This shaft joins motor clutch and hand crank to the main shaft of a transfer switch. It stays in the removable drive, which must go back on only in the position that the switch is in. 8,000 a year, greased, indoors.

Depths run forward from the drive's back face. The main shaft enters from behind, up to 19: a 9.8 mm square with one corner cut to a flat 5.2 from the axis. There is room back to -8, where its round journal begins. Bushes of 18 bore stand at -4 to 18 and 21 to 36; gear dogs end at 42.5.

In front of them a clutch sleeve slides 4 mm, bored 22.1 with flats 19.1 apart. From 60 a handle socket turns inside the shaft: a 17.35 barrel, with two lugs up to 66.8 that need 90 degrees of free turn before they drive. Discs between 67 and 74 have a 17.7 hole and two opposite slots, 9 wide and 22 across, to be keyed and retained. A shutter slides across in front, at 77.

Worst load: 250 N on a 180 mm handle, 45 N m.

Everything on this shaft is threaded on from one end or the other, so it steps once: an 18 mm journal for both bushes, then a 22 mm head. The shoulder at 42.7 faces the gear's dogs, and a circlip behind the rear bush stops the shaft from coming forward.

The square bore has one corner filled to match the main shaft's flat, so the two go together in a single position. It runs right through to the handle's recess, which lets a broach pass.

The clutch sleeve turns the shaft by flats on the head. From depth 60 the head is bored to 17.5 and cut down to two fingers, 8.94 wide. They leave the socket's lugs room to turn, key the discs, and carry the groove for the front circlip.

The fingers are the weak point. At 45 N m each takes 45,000/(2 x 8.8) = 2,560 N, 3.4 mm above its root. With a section modulus of 32 mm³ that bends it at 270 MPa. Quenched and tempered 42CrMo4 bar carries this with margin, and it is turned, milled and broached in that state.

CAD program (CadQuery, mm):

```python
"""Drive shaft. The main shaft enters its square bore from behind. Its head has flats for the clutch sleeve, and ends in two fingers round the handle's socket."""

import math
import cadquery as cq

PLAY = 0.2  # between the gear's dogs and the head's shoulder
SQUARE = 10
SQUARE_PILOT = 10.3
JOURNAL_PLAY = 0.06
MASTER_FLAT = 5.3  # one corner of the coupling square is cut to this, so the drive fits only in the position that the switch is in
DRIVE_SHAFT = 18
DRIVE_HEAD = 22
DRIVE_FLATS = 19
DRIVE_SHAFT_ENDS = (-7, 76.5)
SOCKET = 17.5
SOCKET_Z = 60
FINGER = 9
CLUTCH_Z = 39.5
DOG_HIGH = 3
CIRCLIP_Z = 74
HEAD_Z, REAR_CIRCLIP_Z, CIRCLIP_GROOVE = CLUTCH_Z + DOG_HIGH + PLAY, -5.3, (0.5, 1.3)  # grooves to DIN 471: deep and wide


def coupling_corners(play):
    """The square of the coupling, with its master flat."""
    side = (SQUARE - play) / 2
    cut = (MASTER_FLAT - play / 2) * math.sqrt(2) - side
    return [(-side, side), (cut, side), (side, cut), (side, -side), (-side, -side)]


def circlip_groove(shaft, start):
    outer, floor, end = (shaft - JOURNAL_PLAY) / 2, shaft / 2 - CIRCLIP_GROOVE[0], start + CIRCLIP_GROOVE[1]
    return [(outer, start), (floor, start), (floor, end), (outer, end)]


(start, end), journal, head = DRIVE_SHAFT_ENDS, (DRIVE_SHAFT - JOURNAL_PLAY) / 2, (DRIVE_HEAD - JOURNAL_PLAY) / 2

shaft = (
    cq.Workplane("XZ")
    .polyline([
        (0, start), (journal - 0.3, start), (journal, start + 0.3),
        *circlip_groove(DRIVE_SHAFT, REAR_CIRCLIP_Z), (journal, HEAD_Z), (head, HEAD_Z),
        *circlip_groove(DRIVE_HEAD, CIRCLIP_Z), (head, end - 0.3), (head - 0.3, end),
        (SOCKET / 2, end), (SOCKET / 2, SOCKET_Z), (0, SOCKET_Z),
    ])
    .close()
    .revolve(360, (0, 0), (0, 1))
)

for across, shoulder in ((DRIVE_FLATS, HEAD_Z), (FINGER, SOCKET_Z)):
    flat = (across - JOURNAL_PLAY) / 2
    middle = (flat + DRIVE_HEAD) / 2
    sides = (
        cq.Workplane("XY", origin=(0, 0, shoulder))
        .pushPoints([(0, middle), (0, -middle)])
        .rect(2 * DRIVE_HEAD, DRIVE_HEAD - flat)
        .extrude(end - shoulder)
    )
    shaft = shaft.cut(sides)

bore = cq.Workplane("XY", origin=(0, 0, start))
shaft = shaft.cut(bore.circle(SQUARE_PILOT / 2).extrude(SOCKET_Z - start))
shaft = shaft.cut(bore.polyline(coupling_corners(0)).close().extrude(SOCKET_Z - start))

result = shaft
```
